A servo motor's encoder needs a sealed housing that also carries its cable connector. Measure rearward from the bracket's rear face, about the shaft axis.

- Bracket: recess 69.2 mm across and 2 mm deep; round it a 73 mm rebate, 1.15 mm deep, with a 1.5 mm O-ring. M4 threads at radius 47 mm, at 60, 180 and 300°; screws are M4 × 20.
- Encoder inside: feet within a 66 mm circle; board 55 mm across, up to 17.1 mm; wiring up to 32 mm.
- Connector: 22 mm square flange facing 0°, its seat 41 mm from the axis, centre at 23.5 mm and 17 mm to the side. M2.5 screws on a 16.5 mm square; 12 mm barrel, 9 mm deep, with 4 mm solder cups.
- The cable's shield needs an M3 earth screw inside.
- Total depth behind the bracket's rear face at most 36 mm.
- IP67; inside air reaches 90 °C.
- 40,000 a year.

The shield must be earthed to the housing and the connector needs threads, so the cover is metal. At 40,000 a year an A380 die casting gives the cup, ears and connector seat in one piece.

The cup is 74 mm across at its foot and 36 mm deep, with a wall of about 3.5 mm and a 2.5 mm top. A 69 mm spigot enters the recess by 1.8 mm. Since that is 0.2 mm short of the floor, the joint faces meet first and set the O-ring's squeeze.

Three ears, 13 mm high, take the M4 screws outside the seal. Pockets 10 mm deep core them out from the joint side, so they do not become thick lumps. Slides form the connector's seat, window and underside.

The earth screw has a boss under the top. Its blind hole ends about 2 mm below the outer face, and the connector's holes are blind too, so no screw opens a leak.

CAD program (CadQuery, mm):

```python
"""Encoder cover."""

import math
import cadquery as cq

STOCK = 0.5  # left on faces that are machined
DRAFT, FINE_DRAFT, CORE_DRAFT = 1.5, 1, 2  # degrees
TAP_DRILL = {2.5: 2.05, 3: 2.5, 4: 3.3, 5: 4.2}
CLEARANCE = {2.5: 2.9, 3: 3.4, 4: 4.5, 5: 5.5}
DRILL_POINT = 140
NOTCH_DRAFT = 3
SPIGOT_EASE = 0.3
THREE_WAYS = (60, 180, 300)
COVER_L, COVER_D, COVER_EDGE, COVER_WALL, COVER_TOP = 36, 74, 1.5, 3.5, 2.5  # walls
COVER_SPIGOT_D, COVER_SPIGOT_L = 69, 1.8  # it carries the O-ring
GROUND_AT = (-2, 17)
GROUND_FACE = 26.5
GROUND_BOSS_D = 6.5
GROUND_TAP = 5.5
GROUND_DRILL = 7
EAR_R, EAR_T, EAR_MARGIN, EAR_W, EAR_CORNER = 47, 13, 5, 15, 4
EAR_POCKET, EAR_POCKET_R, EAR_POCKET_ANGLES = (10, 5, 10), 40, (57, 180, 303)  # length, width, depth
SIGNAL_AT = 23.5
SIGNAL_SIDE = 17
SIGNAL_SEAT_X = 41
SIGNAL_SQUARE = 22
SIGNAL_HOLES = 16.5
SIGNAL_WINDOW = 13
SIGNAL_TAP = 4.6
SIGNAL_DRILL = 5.6


def slope(angle):
    return math.tan(math.radians(angle))


def polar(radius, angle):
    return radius * math.cos(math.radians(angle)), radius * math.sin(math.radians(angle))


def section(*corners):
    """Half a section to revolve about Z: corners (radius, z)."""
    return cq.Workplane("XZ").polyline(corners).close()


def pad(x0, x1, y0, y1, radius, z):
    """A rectangle with rounded corners at height z."""
    outline = cq.Sketch().rect(x1 - x0, y1 - y0).vertices().fillet(radius)
    return cq.Workplane("XY", origin=((x0 + x1) / 2, (y0 + y1) / 2, z)).placeSketch(outline)


def tapped_holes(places, thread, tapped, drilled):
    """Blind tapped holes to subtract, one going down from each place."""
    core = TAP_DRILL[thread] / 2
    hole = section(
        (0, 0),
        (thread / 2, 0),
        (thread / 2, -tapped),
        (core, -tapped),
        (core, -drilled),
        (0, -drilled - core / slope(DRILL_POINT / 2)),
    ).revolve().val()
    return places.eachpoint(lambda place: hole.moved(place), True)


EARS = [polar(EAR_R, a) for a in THREE_WAYS]
SIGNAL_SEAT = (SIGNAL_SEAT_X, SIGNAL_SIDE, SIGNAL_AT)


def cover_room():
    room, start, top = COVER_D / 2 - COVER_WALL, -COVER_SPIGOT_L - STOCK, COVER_L - COVER_TOP
    return (
        section((0, start), (room, start), (room - (top - start) * slope(DRAFT), top), (0, top))
        .revolve()
        .faces(">Z").edges().fillet(1)
    )


def signal_window():
    deep = SIGNAL_SEAT_X - COVER_D / 4
    return cq.Workplane(obj=cq.Solid.makeCone(
        SIGNAL_WINDOW / 2 - deep * slope(DRAFT),
        SIGNAL_WINDOW / 2 + 2 * slope(DRAFT),
        deep + 2,
        pnt=cq.Vector(SIGNAL_SEAT_X - deep, SIGNAL_SIDE, SIGNAL_AT),
        dir=cq.Vector(1, 0, 0),
    ))


def ear_pockets():
    """They core the ears out from the joint face."""
    length, width, depth = EAR_POCKET
    pocket = (
        cq.Workplane("XY", origin=(EAR_POCKET_R, 0, -STOCK))
        .slot2D(length, width, 90)
        .extrude(depth + STOCK, taper=NOTCH_DRAFT)
        .faces(">Z").edges().fillet(1)
    )
    return [pocket.rotate((0, 0, 0), (0, 0, 1), a) for a in EAR_POCKET_ANGLES]


def cover_casting():
    """The encoder cover as it leaves the die; it parts under its ears."""
    out, fine, r, half, start = slope(DRAFT), slope(FINE_DRAFT), COVER_D / 2, SIGNAL_SQUARE / 2, -COVER_SPIGOT_L - STOCK

    grown, front = half + SIGNAL_SQUARE * fine, SIGNAL_AT - half
    seat = pad(
        COVER_D / 8, SIGNAL_SEAT_X + STOCK + SIGNAL_SQUARE * fine,
        SIGNAL_SIDE - grown, SIGNAL_SIDE + grown, 0.6, front - 1,
    ).extrude(SIGNAL_SQUARE + 1, taper=FINE_DRAFT)
    # a slide forms its underside
    slide = section(
        (0, 0),
        (2 * SIGNAL_SEAT_X, 0),
        (2 * SIGNAL_SEAT_X, front + SIGNAL_SEAT_X * fine),
        (0, front - SIGNAL_SEAT_X * fine),
    ).extrude(COVER_D, both=True)
    seat = seat.cut(slide)

    spigot = COVER_SPIGOT_D / 2 + STOCK
    casting = (
        section((0, start), (spigot, start), (spigot, -STOCK), (r, -STOCK), (r - COVER_L * out, COVER_L), (0, COVER_L))
        .revolve()
        .faces(">Z").edges().fillet(COVER_EDGE)
    )
    x, y = EARS[0]
    for side in (1, -1):
        y0, y1 = sorted((side * r / 2, side * (y + EAR_MARGIN)))
        ear = pad(x + EAR_MARGIN - EAR_W, x + EAR_MARGIN, y0, y1, EAR_CORNER, -STOCK)
        casting = casting.union(ear.extrude(EAR_T + STOCK, taper=DRAFT))
    ear = pad(-EAR_R - EAR_MARGIN, -r / 2, -EAR_W / 2, EAR_W / 2, EAR_CORNER, -STOCK)
    casting = casting.union(ear.extrude(EAR_T + STOCK, taper=DRAFT))
    casting = casting.union(seat).cut(cover_room())

    boss = COVER_L - COVER_TOP + STOCK - GROUND_FACE
    ground_boss = cq.Solid.makeCone(
        GROUND_BOSS_D / 2,
        GROUND_BOSS_D / 2 + boss * slope(CORE_DRAFT),
        boss,
        pnt=cq.Vector(*GROUND_AT, GROUND_FACE - STOCK),
    )
    casting = casting.union(cq.Workplane(obj=ground_boss)).cut(signal_window())
    for pocket in ear_pockets():
        casting = casting.cut(pocket)
    return casting


spigot, ease = COVER_SPIGOT_D / 2, SPIGOT_EASE
joint = section(
    (COVER_D, 0),
    (spigot, 0),
    (spigot, ease - COVER_SPIGOT_L),
    (spigot - ease, -COVER_SPIGOT_L),
    (0, -COVER_SPIGOT_L),
    (0, -COVER_SPIGOT_L - 2),
    (COVER_D, -COVER_SPIGOT_L - 2),
).revolve()
signal_face = cq.Workplane("YZ", origin=SIGNAL_SEAT).rect(SIGNAL_SQUARE + 4, SIGNAL_SQUARE + 4).extrude(2)
ear_holes = cq.Workplane("XY").pushPoints(EARS).circle(CLEARANCE[4] / 2).extrude(EAR_T)
signal_places = cq.Workplane("YZ", origin=SIGNAL_SEAT).rarray(SIGNAL_HOLES, SIGNAL_HOLES, 2, 2)
spot_face = cq.Workplane("XY", origin=(*GROUND_AT, GROUND_FACE - 2)).circle(GROUND_BOSS_D).extrude(2)
ground_place = cq.Workplane(
    cq.Plane(origin=(*GROUND_AT, GROUND_FACE), xDir=(1, 0, 0), normal=(0, 0, -1))
).pushPoints([(0, 0)])

cover = (
    cover_casting()
    .cut(joint)
    .cut(signal_face)
    .cut(ear_holes)
    .cut(tapped_holes(signal_places, 2.5, SIGNAL_TAP, SIGNAL_DRILL))
    .cut(spot_face)
    .cut(tapped_holes(ground_place, 3, GROUND_TAP, GROUND_DRILL))
)

result = cover
```
